At the nose of a robotic mower two swivelling wheels roll over grass, and each may carry about 60 N steadily and twice that over an edge. From the wheel's middle plane, an 8 mm axle pin comes in from one side only, through a fork leg that starts 30 mm out and whose boss, 15 mm thick, reaches in to 14 mm and ends in a nose, 12 mm thick, at 13.3 mm, which can touch only the bearing's inner ring; a clip closes the pin 9 mm beyond the middle plane, and two sealed bearings of 8 × 22 × 7 mm fit between boss and clip. The axle is 41 mm above the ground, a separate cap closes the far half of the wheel with two 3 mm screws at 28 mm radius, and 40,000 wheels are needed a year.

A narrow wheel would cut into soft turf, so I make it a hollow ball, 82 mm across and 54 mm wide with its cap. This piece is the half toward the fork, with the hub. PP sheds wet grass and is light, and the walls are 3 mm.

The bearings' centres lie 5.5 mm on one side of the middle plane and 9.5 mm on the other. The load comes up between them, so neither is levered out of its seat. To let the fork's boss reach that far in, the outer face has a well, 33 mm wide at its mouth.

A moulded seat would be too loose or too tight for the bearings. Both are cored small and then bored to 21.92 mm, a press fit in plastic.

At the joint a 2 mm lip centres the cap, and two bosses take its screws. Everything draws along the axle without slides.

The model, in FreeCAD:

```python
"""Caster wheel."""

import math
import FreeCAD as App
import Part
from FreeCAD import Vector

CASTER_R = 41
WALL = 3
PIN_DRAFT = 0.6
SMALL_BOSS = 6.4
SMALL_PILOT = 2.4


def tan(degrees):
    return math.tan(math.radians(degrees))


def outline(corners):
    """A face on XZ through corners (x, z) or (x, z, radius)."""
    points, ends, edges = [Vector(c[0], 0, c[1]) for c in corners], [], []
    for k, corner in enumerate(corners):
        at = points[k]
        if not corner[2:]:
            ends.append((at, None, at))
            continue
        r = corner[2]
        back = (points[k - 1] - at).normalize()
        go = (points[(k + 1) % len(points)] - at).normalize()
        half = back.getAngle(go) / 2
        run = r / math.tan(half)
        middle = at + (back + go).normalize() * (r / math.sin(half) - r)
        ends.append((at + back * run, middle, at + go * run))
    for (start, middle, end), following in zip(ends, ends[1:] + ends[:1]):
        if middle is not None:
            edges.append(Part.Arc(start, middle, end).toShape())
        edges.append(Part.LineSegment(end, following[0]).toShape())
    return Part.Face(Part.Wire(edges))


def peg(at, d, z0, z1, draft=PIN_DRAFT):
    """A boss or core pin, d across at z0 and narrowing toward z1."""
    high = abs(z1 - z0)
    return Part.makeCone(d / 2, d / 2 - high * tan(draft), high, Vector(at[0], at[1], z0), Vector(0, 0, z1 - z0))


def pilot(at, d, z0, z1):
    """A cored hole for a thread-forming screw, d across at half its depth."""
    return peg(at, d + abs(z1 - z0) * tan(PIN_DRAFT), z0, z1)


def turned(corners):
    """A profile (r, z), revolved about the Z axis."""
    return outline(corners).revolve(Vector(0, 0, 0), Vector(0, 0, 1), 360)


CASTER_HALF, CASTER_BEARINGS = 27, (-9, 6)  # two 608-2RS, 8 x 22 x 7
CASTER_SCREWS = [(0, 28), (0, -28)]
CASTER_SEAT = 21.92


def caster_shell(inset=0):
    """Half of the ball, on +z."""
    return turned([
        (0, -inset),
        (CASTER_R - inset, -inset),
        (CASTER_R - 0.6 - inset, 9, 30 - inset),
        (CASTER_R - 9 - inset * 0.75, 24 - inset * 0.75, 14 - inset),
        (17, CASTER_HALF - inset),
        (0, CASTER_HALF - inset),
    ])


(low, high), r = CASTER_BEARINGS, CASTER_SEAT / 2

cavity = caster_shell(WALL).cut([
    peg((0, 0), 39, CASTER_HALF, high + 4, 3),
    *[peg(at, SMALL_BOSS + 0.4, CASTER_HALF, 0) for at in CASTER_SCREWS],
])
part = caster_shell().cut(cavity)

hub = peg((0, 0), 28, high + 5, low)
lip = turned([
    (CASTER_R - 3, 0),
    (CASTER_R - 3.4, 0),
    (CASTER_R - 3.6, -2),
    (CASTER_R - 4.8, -2),
    (CASTER_R - 5.1, 16),
    (CASTER_R - 3, 8),
])
part = part.fuse([hub, lip]).removeSplitter()

bore = turned([
    (0, low),
    (11.3, low),
    (r, low + 0.5),
    (r, low + 7),
    (10, low + 7),
    (9.9, 0),
    (10, high),
    (r, high),
    (r, high + 6.5),
    (11.3, high + 7),
    (15.8, high + 7),
    (16.5, CASTER_HALF),
    (0, CASTER_HALF),
])
part = part.cut([bore, *[pilot(at, SMALL_PILOT, 0, 14) for at in CASTER_SCREWS]])

result = part.removeSplitter()
Part.show(result)
```
